Welders change torches often, so the holder must open and close by hand and bring a torch back to the same depth and twist. The torch sits in a split insulating sleeve, 28 mm outside, with a collar above. From the sleeve's axis, the flat supporting arm lies 26 mm behind and has 5.5 mm holes 11 mm either side of centre, and a 6.6 mm hole on centre for an M6 plastic index screw that finds a spot in the torch's barrel. A hand knob with an M8 by 45 mm stud does the closing. The load is 5 kg, among spatter and heat; 60 a year.

One split block does the whole job and has no loose cap to lose. I mill it from 6061 aluminium, 40 by 57 by 22 mm, and anodise it black.

The 28 mm bore leaves 6 mm of wall at each side, thin enough to flex when the knob is turned. A 3 mm slit opens the front as far as the bore. The knob's stud crosses it 22 mm before the axis, free through one jaw and threaded M8 in the other; the two jaws and the slit make 40 mm, which the 45 mm stud spans.

The back is solid. Two M5 threads, 11.5 mm deep, hold it to the arm and stop short of the bore. Between them an M6 thread runs right through for the index screw, which is set before the knob is tightened. A chamfer at the top leads the sleeve in.

The model, in FreeCAD:

```python
"""Torch clamp."""

import FreeCAD as App
import Part
from FreeCAD import Vector

PITCH = {3: 0.5, 4: 0.7, 5: 0.8, 6: 1.0, 8: 1.25, 10: 1.5, 12: 1.75}
CLEAR = {3: 3.4, 4: 4.5, 5: 5.5, 6: 6.6, 8: 9, 10: 11, 12: 13.5}
LEAD_IN = 0.5
HOLDER_Y = 26
CLAMP_W, CLAMP_H, CLAMP_FRONT, CLAMP_SCREW_Y, SLIT = 40, 22, -31, -22, 3
SLEEVE_D = 28
SIDES = {"+X": Vector(1, 0, 0), "-X": Vector(-1, 0, 0), "+Y": Vector(0, 1, 0)}


def span(size, middle=0):
    return middle - size / 2, middle + size / 2


def block(xs, ys, zs):
    return Part.makeBox(xs[1] - xs[0], ys[1] - ys[0], zs[1] - zs[0], Vector(xs[0], ys[0], zs[0]))


def drill(side, points, d, depth):
    return [Part.makeCylinder(d / 2, depth, point, SIDES[side] * -1) for point in points]


def tap(side, points, size, depth, blind=True):
    """A thread at its major diameter; under a blind one the tap drill goes three pitches on."""
    holes = drill(side, points, size, depth)
    if blind:
        holes += drill(side, points, round(size - PITCH[size], 1), depth + 3 * PITCH[size])
    return holes


CLAMP_HOLES = [Vector(x, HOLDER_Y, 0) for x in span(22)]

jaw = (CLAMP_W - SLIT) / 2
clamp = block(span(CLAMP_W), (CLAMP_FRONT, HOLDER_Y), span(CLAMP_H))
clamp = clamp.makeFillet(3, [e for e in clamp.Edges if e.BoundBox.ZLength > CLAMP_H / 2])

bore = Part.makeCylinder(SLEEVE_D / 2, CLAMP_H, Vector(0, 0, -CLAMP_H / 2))
lead_in = Part.makeCone(SLEEVE_D / 2, SLEEVE_D / 2 + LEAD_IN, LEAD_IN, Vector(0, 0, CLAMP_H / 2 - LEAD_IN))
for tool in (bore, lead_in):
    tool.rotate(Vector(0, 0, 0), Vector(0, 0, 1), -90)  # the seam falls in the slit

cuts = [bore, lead_in, block(span(SLIT), (CLAMP_FRONT, 0), span(CLAMP_H))]
cuts += drill("-X", [Vector(-CLAMP_W / 2, CLAMP_SCREW_Y, 0)], CLEAR[8], jaw)
cuts += tap("+X", [Vector(CLAMP_W / 2, CLAMP_SCREW_Y, 0)], 8, jaw, blind=False)
cuts += tap("+Y", CLAMP_HOLES, 5, 11.5)
cuts += tap("+Y", [Vector(0, HOLDER_Y, 0)], 6, HOLDER_Y, blind=False)  # for the index screw
for tool in cuts:
    clamp = clamp.cut(tool)

result = clamp.removeSplitter()
Part.show(result)
```
